- Joins a robot arm's twist drive to its elbow drive. Datum: middle of the elbow axis; x along that axis, y rearward, z up the arm.
- Twist output: face z 84, pilot 16 mm, 4 mm dowel at y −15, six M4 threads on a 44 mm circle at 0, 45, 135, 180, 225 and 315 degrees from x.
- Elbow drive: its flange bears at x 5, its 66 mm body passes through, and ten M3 screws sit on a 74 mm circle, every 30 degrees but top and bottom.
- A 4.3 mm cable bundle comes down the twist axis in an 8 mm bush and leaves sideways.
- The rear cover needs an M3 thread at y 22, z 56.
- Covers leave 40.5 mm radius round the elbow axis, and y ±24 above it up to z 60.
- Loads: 60 Nm about x or 40 Nm about y, together with 60 Nm about z.
- 100 a year.

One milled piece keeps the two drives square to each other. A 10 mm plate, 80 mm round, holds the elbow drive; a 44 mm neck leads up to a 9 mm foot under the twist output. The foot's six screws stand on both sides of the plate, where a key reaches them.

The cable drops through an 8 mm hole into a slot 16 mm wide and 30 mm high, and leaves there. That slot makes the weakest section: two strips of 14 × 10 mm. The 40 Nm bend them at 86 MPa; the 60 Nm about x act in the plate's own plane and give only 20 MPa. The 60 Nm about z push them apart with 2 kN each, which adds about 129 MPa. Together that is 215 MPa, too close to the yield of 6061 but under half that of 7075-T6.

The cover's thread goes into the neck's edge and stops short of the slot.

The part in FreeCAD (millimetres):

```python
"""Elbow bracket."""

import math
import FreeCAD as App
import Part
from FreeCAD import Vector

UPPER_ARM = 260
ARM_TWIST = 176
PITCH = {2: 0.4, 2.5: 0.45, 3: 0.5, 4: 0.7, 5: 0.8, 6: 1, 8: 1.25, 10: 1.5}
CLEAR = {2: 2.4, 2.5: 2.9, 3: 3.4, 4: 4.5, 5: 5.5, 6: 6.6, 8: 9, 10: 11}
PILOT_H, LEAD_IN = 2, 0.5


def module(**given):
    """Sizes of a strain-wave joint along its axis: the output face is z = 0, the motor lies below."""
    m = dict(out_angles=(0, 45, 135, 180, 225, 315), **given)
    m["seat"] = -m["gear"] - m["flange"]  # bears on the link
    m["dowel_r"] = (m["pilot"] + m["out_pcd"]) / 4
    return m


M17 = module(outer=80, gear=27, ring_pcd=74, ring_m=3, out_pcd=44, out_m=4, pilot=16, dowel=4, flange=6, body=66)
KEEPER_ANGLES = (90, 270)
DOWEL_ANGLE = 90
RING_ANGLES = [a for a in range(0, 360, 30) if a not in KEEPER_ANGLES]  # ten screws go into the link; the two keepers hold the module together
ELBOW_OUT = 38
BRACKET_T = 10
ELBOW_SCREW_Z = 56
X, Y, Z = Vector(1, 0, 0), Vector(0, 1, 0), Vector(0, 0, 1)


def polar(radius, angle):
    return Vector(radius * math.cos(math.radians(angle)), radius * math.sin(math.radians(angle)), 0)


def circle_of(diameter, angles):
    return [polar(diameter / 2, a) for a in angles]


def lollipop(radius, length, half, blend=9):
    """A round head on a neck that runs out along Z; the neck is blended in."""
    centre = Vector(0, half + blend, math.sqrt((radius + blend) ** 2 - (half + blend) ** 2))
    touch, foot = centre * (radius / (radius + blend)), centre - Y * blend
    middle = centre + ((touch + foot) * 0.5 - centre).normalize() * blend
    flip = lambda p: Vector(p.x, -p.y, p.z)
    corner = Vector(0, half, length)
    edges = [Part.Arc(flip(touch), Vector(0, 0, -radius), touch).toShape(),
             Part.Arc(touch, middle, foot).toShape(),
             Part.LineSegment(foot, corner).toShape(),
             Part.LineSegment(corner, flip(corner)).toShape(),
             Part.LineSegment(flip(corner), flip(foot)).toShape(),
             Part.Arc(flip(foot), flip(middle), flip(touch)).toShape()]
    return Part.Face(Part.Wire(edges))


def drill(shape, spots, way, diameter, depth):
    for p in spots:
        shape = shape.cut(Part.makeCylinder(diameter / 2, depth, p, way))
    return shape


def tap(shape, spots, way, size, depth):
    """Blind tapped holes, drilled three pitches deeper."""
    core = size - PITCH[size]
    end = depth + 3 * PITCH[size]
    shape = drill(shape, spots, way, size, depth)
    return drill(shape, spots, way, core, end)


def seat(shape, at, way, diameter, depth):
    """A bored seat with its lead-in."""
    lead_in = Part.makeCone(diameter / 2 + LEAD_IN, diameter / 2, LEAD_IN, at, way)
    bore = Part.makeCylinder(diameter / 2, depth - LEAD_IN, at + way * LEAD_IN, way)
    return shape.cut(lead_in.fuse(bore))


def output_face(shape, m, frame, depth, cable_way):
    """Pilot, cable way, screw holes and dowel hole of the face that an output at this frame drives."""
    spots = lambda diameter, angles: [frame.multVec(p) for p in circle_of(diameter, angles)]
    way = frame.Rotation.multVec(Z)
    shape = seat(shape, frame.Base, way, m["pilot"], PILOT_H + 0.5)
    shape = drill(shape, [frame.Base], way, *cable_way)
    shape = drill(shape, spots(m["out_pcd"], m["out_angles"]), way, CLEAR[m["out_m"]], depth)
    return drill(shape, spots(2 * m["dowel_r"], [DOWEL_ANGLE]), way, m["dowel"], min(depth, 2 * m["dowel"] + 1))


def module_seat(shape, m, frame, depth):
    """Bore and tapped holes that take a module whose output face lies at this frame."""
    face = frame * App.Placement(Vector(0, 0, m["seat"]), App.Rotation())
    way = -frame.Rotation.multVec(Z)
    shape = seat(shape, face.Base, way, m["body"], depth)
    return drill(shape, [face.multVec(p) for p in circle_of(m["ring_pcd"], RING_ANGLES)], way, m["ring_m"], depth)


def facing(origin, z_dir, x_dir):
    return App.Placement(origin, App.Rotation(x_dir, z_dir.cross(x_dir), z_dir, "ZXY"))


TWIST_DRIVE = facing(Vector(0, 0, UPPER_ARM - ARM_TWIST), -Z, X)
ELBOW_DRIVE = facing(Vector(ELBOW_OUT, 0, 0), X, Y)

# From the twist output to the elbow module
top, half, x = UPPER_ARM - ARM_TWIST, 22, BRACKET_T / 2
web = lollipop(M17["outer"] / 2, top, half).translated(Vector(-x, 0, 0)).extrude(X * BRACKET_T)
plate = Part.makeBox(54, 2 * half, 9, Vector(-27, -half, top - 9))
bracket = web.fuse(plate).removeSplitter()

slot = Part.makeBox(BRACKET_T, 16, top - 10 - 44, Vector(-x, -8, 44))  # cable
slot = slot.makeFillet(5.5, [e for e in slot.Edges if e.BoundBox.XLength > x])
bracket = bracket.cut(slot)

bracket = output_face(bracket, M17, TWIST_DRIVE, 9, (8, 18))
bracket = module_seat(bracket, M17, ELBOW_DRIVE, BRACKET_T)
bracket = tap(bracket, [Vector(0, half, ELBOW_SCREW_Z)], -Y, 3, 9)

result = bracket
Part.show(result)
```
